- The rear barrel of a twist pen: the hand turns it, and it carries logo, clip and tail cap.
- Datum: its front end, x = 0, 0.15 mm behind a 12.5 mm barrel. The tail cap's 10.7 mm shoulder is at x = 44.
- It turns on two fixed 9.95 mm lands, to x = 5.05 and from 20.15 to 25.65. An 8 × 1 mm O-ring sits in the rear one, in an 8.35 mm groove.
- Acetal cam, 10.1 mm across, from x = 25.85 to 34.45. Two barbs at its front are 10.6 mm across and 1.1 mm long.
- Cap spigot: 9.4 mm across, 9.3 mm long, with a flat on the clip's side that clears the tabs.
- Clip: two tabs, 0.5 mm thick and 4.6 mm long, centred at x = 39.5, outer faces 6.7 mm apart.
- Print area: 35 × 6 mm.
- Loads: 50 N pull, 0.3 N·m, and 3.6 N at the clip's foot.
- 100,000 a year.

One 10 mm reamed bore does two jobs: it runs on the lands with 0.05 mm of clearance, and it grips the cam by 0.1 mm. At x = 34.45 it stops at a shoulder, where the tube's own 9.5 mm bore begins and takes the cap with room for epoxy.

I cut the barrel from drawn 6061 tube, 12.5 mm outside, and anodise it satin, which is light and takes print. Bore, groove and taper are made in one chucking, so they run true. The outside follows one long arc from 12.5 to 10.7 mm.

The groove for the barbs is 10.7 mm across and 1.5 mm wide. It leaves nearly 0.6 mm of wall, about the same as at the rear end. At the front a 60° countersink, 10.8 mm wide, leads the O-ring in without cutting it.

The clip's slots are 1 mm wide and 5 mm long. Their round ends touch the tabs' corners, so the clip can't shift lengthwise.

The part in FreeCAD (millimetres):

```python
"""Upper barrel. One reamed bore runs on the guide sleeve's lands and grips the cam; a groove in it catches the cam's barbs."""

import FreeCAD as App
import Part
from FreeCAD import Vector
from math import radians, sqrt, tan

BODY_D = 12.5
NOSE_L = 22
SHELL_L = 33
BAND_L = 1.5
LOWER_L = 19.5
UPPER_L = 44
TWIST_GAP = 0.15
TAIL_D = 10.7
EDGE = 0.1  # broken edge at the front end
SHELL_X = NOSE_L
BAND_X = SHELL_X + SHELL_L
LOWER_X = BAND_X + BAND_L
JOINT_X = LOWER_X + LOWER_L
UPPER_X = JOINT_X + TWIST_GAP
JOURNAL_D = 10
CAM_X = 102
CAM_L = 8.6
CATCH_D, CATCH_W, CATCH_PLAY = 10.7, 1.5, 0.25  # groove for the cam's barbs, and its play in front of them
UPPER_BORE, SINK_D, SINK_ANGLE = 9.5, 10.8, 60  # the countersink leads the O-ring in
CLIP_W = 4.2
CLIP_T = 0.5
TAB_X = -4.5
TAB_W = 4.6
TAB_SLOT_W, TAB_BITE = 1, 0.3  # the tab's corners are driven so far into the slot's round ends
BEND_R = 1.5 * CLIP_T
FOLD_R = BEND_R + CLIP_T
ROOT_W = CLIP_W + 2 * FOLD_R
TAB_SLOT_Y = ROOT_W / 2 - sqrt((TAB_SLOT_W / 2) ** 2 - TAB_BITE**2)
TAB_SLOT = [UPPER_L + TAB_X + side * (TAB_W / 2 - TAB_BITE) for side in (-1, 1)]


def arc_radius(length, d0, d1):
    """Radius of the arc that leaves a cylinder d0 tangentially and narrows to d1."""
    drop = (d0 - d1) / 2
    return (length**2 + drop**2) / (2 * drop)


UPPER_ARC = arc_radius(UPPER_L - EDGE, BODY_D, TAIL_D)
ARC_MID = Vector(UPPER_L / 2, BODY_D / 2 - UPPER_ARC + sqrt(UPPER_ARC**2 - (UPPER_L / 2 - EDGE) ** 2), 0)
CAM_END = CAM_X + CAM_L - UPPER_X
CATCH_X = CAM_X - CATCH_PLAY - UPPER_X
CATCH_END = CATCH_X + CATCH_W
UPPER_INSIDE = [(0, SINK_D), ((SINK_D - JOURNAL_D) / 2 / tan(radians(SINK_ANGLE / 2)), JOURNAL_D),
                (CATCH_X, JOURNAL_D), (CATCH_X, CATCH_D), (CATCH_END, CATCH_D), (CATCH_END, JOURNAL_D),
                (CAM_END, JOURNAL_D), (CAM_END, UPPER_BORE), (UPPER_L, UPPER_BORE)]


def radii(rows):
    return [Vector(x, d / 2, 0) for x, d in rows]


def tab_slot(y):
    x0, x1 = TAB_SLOT
    r = TAB_SLOT_W / 2
    outline = Part.Wire([
        Part.LineSegment(Vector(x0, y - r, 0), Vector(x1, y - r, 0)).toShape(),
        Part.Arc(Vector(x1, y - r, 0), Vector(x1 + r, y, 0), Vector(x1, y + r, 0)).toShape(),
        Part.LineSegment(Vector(x1, y + r, 0), Vector(x0, y + r, 0)).toShape(),
        Part.Arc(Vector(x0, y + r, 0), Vector(x0 - r, y, 0), Vector(x0, y - r, 0)).toShape(),
    ])
    return Part.Face(outline).extrude(Vector(0, 0, BODY_D))


tail, front = radii([(UPPER_L, TAIL_D), (EDGE, BODY_D)])
outside = Part.Arc(tail, ARC_MID, front).toShape()
inside = Part.makePolygon([front, *radii([(0, BODY_D - 2 * EDGE), *UPPER_INSIDE]), tail])
profile = Part.Face(Part.Wire([outside, *inside.Edges]))
barrel = profile.revolve(Vector(0, 0, 0), Vector(1, 0, 0), 360)

tab_slots = [tab_slot(side * TAB_SLOT_Y) for side in (1, -1)]

result = barrel.cut(tab_slots)
Part.show(result)
```
